An 11.5 kg bellows pump stands on two of these, one at each side, bolted to a wet bench's deck. At 600 pumps a year we need 1200.

Coordinates are from the pump's axis, with x across to the foot; heights run from the pump's end plate down to the deck. The end plate offers a flat rail from x = 43 to 80 mm. Two M6 screws come through it at x = 73.5 mm, y = ±38 mm, and stand 11.5 mm out. The bench's M8 bolts come up through the deck at x = 61.5 mm, y = ±35 mm, and want threads that survive refitting: bronze wire inserts 12 mm long are available.

Two things must stay off the deck: nut caps 36 mm high and a vent boss 40 mm high. The boss has two Rp1/4 ports for vent pipes in its end, facing the deck. The caps are 25 mm across and stand at x = 62 mm, y = ±62 mm. The pump has 83 mm of height to spare for this part. Acid fumes and splashes are normal.

The tallest thing to keep off the deck is the vent boss at 40 mm. A foot 44 mm high would clear it by 4 mm and the nut caps by 8 mm. But 4 mm is too little for any pipe fitting in the vent ports, so the foot is 80 mm high. That leaves 40 mm under the boss for elbows, keeps within the 83 mm, and adds 0.3 kg a foot.

The foot is a plain block, 37 mm wide like the rail. It is 88 mm long, which leaves 5.5 mm to the cap at each end. Two feet share 113 N of weight, so strength doesn't shape it, and a solid block needs only facing and holes from two sides. I mill it from 6061-T6 and coat it against the fumes.

On the deck side, two holes 70 mm apart on the centreline are tapped for M8 wire inserts, 14.5 mm deep. Bolts turned straight into aluminium would wear its thread each time the pump is refitted.

On the rail side, two M6 holes lie 12 mm outward from the centreline, where the screws arrive. They are also tapped 14.5 mm deep, so the screws' 11.5 mm can't bottom. At least 46 mm of solid metal is left between the levels of the two sets.

CAD program (CadQuery, mm):

```python
"""Foot. Takes two M8 mounting bolts in wire inserts.

x = 0 is the foot's centreline, 61.5 mm out from the pump's axis; z runs from the rail to the deck.
"""

import cadquery as cq

# d, pitch, drill
M6 = (6, 1, 5)
M8_INSERT = (9.6, 1.25, 8.4)
PLATE_W = 160
RAIL_W = 37
FOOT_L = 88
INSERT_Y = 35
FOOT_X = (PLATE_W - RAIL_W) / 2
FOOT_H = 80  # holds nut caps and vent cap, with elbows in its ports, clear of a flat base
FOOT_TAP = 14.5
FOOT_SCREW_X = 73.5
FOOT_SCREW_Y = 38
FOOT_HOLES = [(FOOT_SCREW_X - FOOT_X, y) for y in (-FOOT_SCREW_Y, FOOT_SCREW_Y)]


def drill_depth(pitch, depth):
    return depth + 2 * pitch


def tapped(wp, points, thread, depth):
    d, pitch, drill = thread
    return (
        wp.pushPoints(points)
        .hole(d, depth)
        .pushPoints(points)
        .hole(drill, drill_depth(pitch, depth))
    )


foot = cq.Workplane("XY").box(RAIL_W, FOOT_L, FOOT_H, centered=(True, True, False))
foot = tapped(
    foot.faces(">Z").workplane(origin=(0, 0, FOOT_H)),
    [(0, INSERT_Y), (0, -INSERT_Y)],
    M8_INSERT,
    FOOT_TAP,
)
foot = tapped(
    foot.faces("<Z").workplane(origin=(0, 0, 0)),
    FOOT_HOLES,
    M6,
    FOOT_TAP,
)

result = foot
```
